- Carries a 550 g light detector on the flat lid of a measuring head.
- Datum: the lid's top, on the detector's upright light axis.
- The detector's foot reaches 22 mm left, 68 mm right, 43 mm forward and 34 mm back. Its light opening is 13 mm wide. Three M3 screws hold it: 12 mm left, 33 mm forward; 12 mm left, 29 mm back; 61 mm right, 29 mm back.
- A rigid light guide, 8 mm thick, rises from the lid 46 mm to the right. It bends backward on a 14 mm radius and runs off level, 14 mm up, under the detector. Its light mustn't reach the detector.
- A front plate, 90 mm wide and 145 mm high, stands 70 mm forward. A hand may push its top back with 50 N.
- A blower's ear needs a hold 69 mm right, 31.5 mm forward and 7 mm up.
- Screw heads on the lid, 7 mm wide and 4 mm high: 29.5 and 63.5 mm right, both 45 mm forward; 17 mm left, 51 mm forward.
- 200 a year.

The light guide sets the height. Its upper side is 14 + 4 = 18 mm above the lid, so a 22 mm block keeps the detector 4 mm clear of it. A 14 mm slot, open to the back and through the full height, lets the block be lowered over the guide. Between this slot and the detector's 13 mm light hole stand 32 mm of metal.

At the front an 18 mm thick wall rises to 39 mm, for the front plate's four M4 screws. Pushed back, that plate tips over the wall's top edge, and the lower pair, 30 mm below it, holds 50 x 106 / 30 = 177 N.

Three M3 screws fix the block to the lid. They sit in deep wells over a 5.5 mm foot, so 10 mm screws will do. Pockets underneath, 7.8 mm wide and 4.5 mm deep, clear the lid's screw heads.

It is milled from 6061 and anodised black, being part of the light path.

CAD program (CadQuery, mm):

```python
"""Detector plinth. Carries the main detector over the excitation light guide, and the front plate.

The brief's datum lies at X -23, Y -120, Z 317 (EMIT_X, BEAM_Y, LID_TOP); right is +X, back +Y, up +Z.
"""

import cadquery as cq


def grid(x, y, dx, dy):
    return sorted({(x + i * dx / 2, y + j * dy / 2) for i in (-1, 1) for j in (-1, 1)})


BEAM_Y = -120
EMIT_X = -23
EXCITE_X = 23
LID_TOP = 317
STACK_BOLTS, GUIDE_BOLTS = grid(23.5, BEAM_Y, 34, 90), [(-40, -171), (-40.5, -19), (40.5, -19)]
PLINTH_TOP, PLINTH_FOOT, PLINTH_BOLTS = 339, 5.5, [(EMIT_X, -142), (EXCITE_X, -142), (0, -104)]
CAN_BOLTS = [(-35, -153), (-35, -91), (38, -91)]
FACE_Y = -190
FACE_BOLTS = grid(0, 337.5, 50, 23)
BLOWER = (46, -168, 300)
BLOWER_EARS = [(16.5, 24), (-16.5, -24)]
PITCH = {3: 0.5, 4: 0.7, 5: 0.8, 6: 0.75, 8: 1.25, 12: 1}  # M6 and M12 in fine pitch
CLEAR = {3: 3.4, 4: 4.5, 5: 5.5, 6: 6.6, 8: 8.4}


def slab(x0, x1, y0, y1, z0, z1, r):
    """A block between limits, its upright edges rounded by r."""
    return (
        cq.Workplane("XY", origin=((x0 + x1) / 2, (y0 + y1) / 2, z0))
        .rect(x1 - x0, y1 - y0)
        .extrude(z1 - z0)
        .edges("|Z")
        .fillet(r)
    )


def drilled(places, d, depth):
    """Blind holes that end in the drill's point."""
    hole = (
        cq.Workplane("XZ")
        .polyline([(0, 0), (d / 2, 0), (d / 2, -depth), (0, -depth - 0.3 * d)])
        .close()
        .revolve(360, (0, 0), (0, 1))
        .val()
    )
    return places.eachpoint(lambda place: hole.moved(place), useLocalCoordinates=True)


def tapped(places, d, depth):
    """Blind threads, drilled three pitches deeper."""
    drill = drilled(places, round(d - PITCH[d], 1), depth + 3 * PITCH[d])
    return places.circle(d / 2).extrude(-depth).union(drill)


t = PLINTH_TOP - LID_TOP
top = cq.Workplane("XY", origin=(0, 0, PLINTH_TOP))
underside = cq.Workplane("YX", origin=(0, 0, LID_TOP))
front = cq.Workplane("XZ", origin=(0, FACE_Y, 0))
blower_side = cq.Workplane("YZ", origin=BLOWER)

plinth = (
    slab(-45, 46, FACE_Y, -84, LID_TOP, PLINTH_TOP, 1)
    .union(slab(-45, 46, FACE_Y, FACE_Y + 18, PLINTH_TOP, 356, 1))
    .cut(slab(EXCITE_X - 7, EXCITE_X + 7, BEAM_Y - 7, -70, LID_TOP, PLINTH_TOP, 6.5))
    .copyWorkplane(top)
    .pushPoints([(EMIT_X, BEAM_Y)])
    .hole(13)
    .copyWorkplane(top)
    .pushPoints(PLINTH_BOLTS)
    .cboreHole(CLEAR[3], 6.5, t - PLINTH_FOOT)
)

# over the heads of the lid's screws
screw_heads = [(y, x) for x, y in STACK_BOLTS[::2] + GUIDE_BOLTS[:1]]
plinth = plinth.cut(drilled(underside.pushPoints(screw_heads), 7.8, 4.5))

plinth = (
    plinth.cut(tapped(top.pushPoints(CAN_BOLTS), 3, 7))
    .cut(tapped(blower_side.pushPoints(BLOWER_EARS[:1]), 3, 10))
    .cut(tapped(front.pushPoints(FACE_BOLTS), 4, 9))
)

result = plinth
```
